- Needed: 100,000 a year, to close the underside of a servo's case against splashes, hold its circuit board and let the lead out.
- Datum: middle of the cover's underside, z up.
- Shell: seam at z 2.9, 40 x 20 mm, corners 0.7 mm; its recess is 37.6 x 17.6 mm and 3.6 mm deep. A 0.6 mm sealing ring lies between.
- Board: 1 mm thick, underside at z 5.4, two 1.2 mm holes at (−14.8, ±6). It may also be supported at (0.1, ±4.3).
- Motor: 17 mm across at x 10.1, from z 4 up; its terminals reach down to z 1.6.
- Lead: leaves at the −x end through a rubber grommet. Its neck is 5.2 mm wide, 2.05 mm long, z 0.8 to 2.9; the flange inside is 9 x 1.5 mm.
- Four M2 screws from below at (±17.6, ±7.6), heads 3.8 mm across, each with a 0.5 mm ring under it. Heads bear at z 0.2.

Pegs, posts, lips and grooves all face up or down, so a simple two-part mould forms them in one shot. Glass-filled nylon keeps the 1 mm floor stiff between the screws.

The seam's groove is 0.46 mm deep, which squeezes the 0.6 mm ring by 23%. Under each screw head a pocket 0.38 mm deep squeezes its ring by 24%.

Lips 0.8 mm thick enter the shell with 0.05 mm of play a side. The long ones end at x 6, before the round motor comes near the wall.

Four posts carry the board. Two end in 1.28 mm pegs, pressed into the 1.2 mm holes, so the board needs no screws. The other two stand under its far end.

The lead's notch is 5 mm wide for the 5.2 mm neck, and a rib 0.2 mm high across its floor pinches the rubber. A seat behind the wall takes the flange, so a tug on the lead pulls on the wall and not on the solder.

The model, in build123d:

```python
"""Bottom cover. Its origin is the middle of its underside; the Z_ heights and HEAD_H are counted from 1.1 mm below that, where the screw heads end."""

import math
from build123d import *

CASE_L, CASE_W, CASE_R = 40, 20, 0.7
Z_BOTTOM = 1.1
Z_SHELL = 4
DRAFT = 1
EDGE_R, ROOT_R = 0.2, 0.3  # height of the notch's lead-in; inside corners of the tray
SCREW_X, SCREW_Y = 17.6, 7.6
SCREWS = [(sx * SCREW_X, sy * SCREW_Y) for sx in (-1, 1) for sy in (-1, 1)]
HEAD_D = 3.8
HEAD_H = 1.3
SCREW_CLEAR = 2.15
GUSSET = 2.1  # from a screw's axis to the slanted corner of each room
LIP, LIP_H, LIP_PLAY, LEAD_IN = 0.8, 1.1, 0.05, 0.3  # lips that locate the case parts in each other
GROOVE_LAND = 0.38
GROOVE_W = 0.7
GROOVE_DEEP = 0.46
GROOVE_R = 1.5
BREAK = 0.1  # width of the notch's lead-in, and play round the flange
CRUSH_R = 0.3
CORNER_R = 0.8
REBATE_L = 37.6
REBATE_W = 17.6
SPIGOT_L, SPIGOT_W = REBATE_L - 2 * LIP_PLAY, REBATE_W - 2 * LIP_PLAY  # what enters the shell, at each end
BOTTOM_FLOOR, BOTTOM_R = 1, 0.5
HEAD_GLAND_D = 3.25
HEAD_GLAND_H = 0.38
BOARD_PEGS, BOARD_RESTS, BOARD_POST_D = [(-14.8, -6), (-14.8, 6)], [(0.1, -4.3), (0.1, 4.3)], 2
PEG_HOLE, PEG_PRESS, PEG_L = 1.2, 0.08, 1.3
Z_BOARD = 6.5
NOTCH_W = 5
Z_NOTCH = 1.9
PINCH_H = 0.2
FLANGE_W = 9
FLANGE_T = 1.5
END_WALL = (CASE_L - SPIGOT_L) / 2 + LIP


def level(z, base):
    """The plane at height z in a piece whose origin stands at height base."""
    return Plane.XY.offset(z - base)


def edges_at(builder, z):
    """The edges that lie flat at height z."""
    return builder.edges().filter_by(Plane.XY).filter_by_position(Axis.Z, z - 0.001, z + 0.001)


def room_outline(length, width, gusset=GUSSET):
    """A room of the case, with its corners cut off in front of the screws."""
    cut = (length + width) / 2 - (SCREW_X + SCREW_Y - gusset * math.sqrt(2))
    with BuildSketch() as room:
        Rectangle(length, width)
        chamfer(room.vertices(), cut)
        fillet(room.vertices(), CORNER_R)
    return room.sketch


def groove_outline():
    """The groove of a seam's ring; it runs outside the screws."""
    with BuildSketch() as groove:
        for inset, mode in ((GROOVE_LAND, Mode.ADD), (GROOVE_LAND + GROOVE_W, Mode.SUBTRACT)):
            RectangleRounded(CASE_L - 2 * inset, CASE_W - 2 * inset, GROOVE_R + GROOVE_LAND - inset, mode=mode)
    return groove.sketch


def lips(length, width, along, across):
    """Locating lips inside length x width, with a lead-in; along and across give their runs on the long and short sides."""
    with BuildPart() as part:
        for plane, face, runs in ((Plane.YZ, width / 2, along), (Plane.XZ, length / 2, across)):
            for start, end in runs:
                with BuildSketch(plane.offset(start)):
                    for s in (-1, 1):
                        corners = [(face - LIP, 0), (face, 0), (face, LIP_H - LEAD_IN), (face - LEAD_IN, LIP_H), (face - LIP, LIP_H)]
                        Polygon(*[(s * u, v) for u, v in corners][::s], align=None)
                extrude(amount=end - start)
    return part.part


def notch_section():
    """The grommet's notch in the end face of the bottom cover."""
    side = [(NOTCH_W / 2, Z_NOTCH), (NOTCH_W / 2, Z_SHELL - EDGE_R), (NOTCH_W / 2 + BREAK, Z_SHELL)]
    with BuildSketch(Plane.YZ.offset(-CASE_L / 2)) as notch, Locations((0, -Z_BOTTOM)):
        Polygon(*side, *[(-y, z) for y, z in side[::-1]], align=None)
    return notch.sketch


base, floor = Z_BOTTOM, Z_BOTTOM + BOTTOM_FLOOR
with BuildPart() as cover:
    with BuildSketch(level(Z_SHELL, base)):
        RectangleRounded(CASE_L, CASE_W, CASE_R)
    extrude(amount=base - Z_SHELL, taper=DRAFT)
    fillet(cover.edges().group_by(Axis.Z)[0], BOTTOM_R)

    # Tray with four posts under the board; two of them end in pegs that hold it
    extrude(level(floor, base) * room_outline(SPIGOT_L - 2 * LIP, SPIGOT_W - 2 * LIP), Z_SHELL - floor, mode=Mode.SUBTRACT)
    fillet(edges_at(cover, BOTTOM_FLOOR), ROOT_R)
    with BuildSketch(level(Z_BOARD, base)), Locations(*BOARD_PEGS, *BOARD_RESTS):
        Circle(BOARD_POST_D / 2)
    extrude(amount=floor - Z_BOARD, taper=-DRAFT)
    with BuildSketch(level(Z_BOARD, base)), Locations(*BOARD_PEGS):
        Circle((PEG_HOLE + PEG_PRESS) / 2)
    extrude(amount=PEG_L)
    chamfer(cover.edges().group_by(Axis.Z)[-1], LEAD_IN)

    # Ring groove, and lips that stop short of the motor
    extrude(level(Z_SHELL, base) * groove_outline(), -GROOVE_DEEP, mode=Mode.SUBTRACT)
    add(level(Z_SHELL, base) * lips(SPIGOT_L, SPIGOT_W, [(-13.5, 6)], [(-5.4, -3.8), (3.8, 5.4)]))

    # The grommet's notch with its lead-in and pinch rib, and a seat for the flange
    extrude(notch_section(), END_WALL, mode=Mode.SUBTRACT)
    with BuildSketch(level(Z_NOTCH, base)), Locations((END_WALL - CASE_L / 2, 0)):
        Rectangle(FLANGE_T + BREAK, FLANGE_W + 2 * BREAK, align=(Align.MIN, Align.CENTER))
    extrude(amount=Z_SHELL - Z_NOTCH, mode=Mode.SUBTRACT)
    with BuildSketch(Plane.XZ), Locations(((END_WALL - CASE_L) / 2, Z_NOTCH + PINCH_H - CRUSH_R - base)):
        Circle(CRUSH_R)
    extrude(amount=NOTCH_W / 2, both=True)

    # Seats of the screw heads, open to the corners
    with BuildSketch(), GridLocations(CASE_L, CASE_W, 2, 2):
        RectangleRounded(CASE_L - 2 * SCREW_X + HEAD_D + LEAD_IN, CASE_W - 2 * SCREW_Y + HEAD_D + LEAD_IN, HEAD_D / 2)
    extrude(amount=HEAD_H - base, mode=Mode.SUBTRACT)
    with Locations(level(HEAD_H, base).reverse()), Locations(*SCREWS):
        CounterBoreHole(SCREW_CLEAR / 2, HEAD_GLAND_D / 2, HEAD_GLAND_H)

result = cover.part
```
